Where pallets roll into a cutting machine, a portal covers the joint between two frames. Design its upright cover on the far side, with a place for an emergency stop button; 100 a year. Take x from the joint toward the bed, y outward from the machine's middle and z from the floor. The bed's end plate spans x 168 to 180, and its outer edge, at y 998, has M5 threads at x 174, z 119 and 579. The next side cover begins at x 183. The portal's top cover has its underside at z 658. The other frame's skirt ends at x -1, with its outer face at y 902. The rail that carries it runs on to x 158, at z 340 to 460, with its outer face at y 900; when the frames are aligned, rail and skirt may shift 2 mm either way in y. The button needs a 22.3 mm hole, 36 mm of depth and a height of at least 600 mm.

The leg must close two openings: the side of the joint, and the step from y 1000 in to the narrower frame. One sheet with one bend does both. I use 2 mm DC01, laser-cut and folded.

The face is 181 mm wide and 618 mm high, from z 40 up to the top cover at 658. It lies on the end plate's edge, where two M5 screws hold it, and leaves 2 mm to the next cover. At x 0 a flange 97 mm deep turns inward to y 903, and stiffens the edge that has no screws. At 100 mm it would reach behind the line of the skirt's outer face, but end against the other frame's rail with no gap, and a rail set 2 mm outward would push the leg's free edge out. At 97 mm it clears the rail by at least 1 mm and leaves a slit of at most 3 mm to the line of the skirt's face.

The button sits at x 85, z 600. That meets the height asked for, stays under the top cover, and leaves free depth behind it, between the flange and the end plate. Its hole is cut with the blank, so the button costs no bracket.

The part in CadQuery (millimetres):

```python
"""Far portal leg, drawn upside down: x = 0 is the joint, y runs inward from the leg's outer face, and z runs down from 349 above the floor."""

import cadquery as cq

CLEAR = {4: 4.5, 5: 5.5, 6: 6.6, 8: 9, 10: 11, 12: 13.5}
HALF_WIDTH = 1000
COVER_DEPTH = 180
SHEET = 2
PORTAL_TOP = 660
PORTAL_FOOT = 40
BED_REAR = COVER_DEPTH
END_T = 12
REAR_HALF = 900
RAIL_GAP = 3  # the other frame's rail may shift 2 outward
PORTAL_BUTTON = (85, 600)
BUTTON_HOLE = 22.3


def row(count, pitch):
    return [pitch * (k - (count - 1) / 2) for k in range(count)]


LEG_SCREW_Z = [(PORTAL_FOOT + PORTAL_TOP - SHEET) / 2 + k for k in row(2, 460)]


def portal_leg():
    """Turned over, it serves the far side."""
    width, depth = BED_REAR + 1, HALF_WIDTH - REAR_HALF - RAIL_GAP
    bend = 2 * SHEET  # outer radius
    return (
        cq.Workplane("XY")
        .moveTo(width, 0)
        .lineTo(bend, 0)
        .tangentArcPoint((0, bend), relative=False)
        .lineTo(0, depth)
        .lineTo(SHEET, depth)
        .lineTo(SHEET, bend)
        .tangentArcPoint((bend, SHEET), relative=False)
        .lineTo(width, SHEET)
        .close()
        .extrude((PORTAL_TOP - SHEET - PORTAL_FOOT) / 2, both=True)
        .copyWorkplane(cq.Workplane("XZ"))
        .pushPoints([(BED_REAR - END_T / 2, z - sum(LEG_SCREW_Z) / 2) for z in LEG_SCREW_Z])
        .circle(CLEAR[5] / 2)
        .cutBlind(-SHEET)
    )


# Holds a stop button where the pallets run in under the portal
result = (
    portal_leg()
    .copyWorkplane(cq.Workplane("XZ"))
    .pushPoints([(PORTAL_BUTTON[0], sum(LEG_SCREW_Z) / 2 - PORTAL_BUTTON[1])])
    .circle(BUTTON_HOLE / 2)
    .cutBlind(-SHEET)
)
```
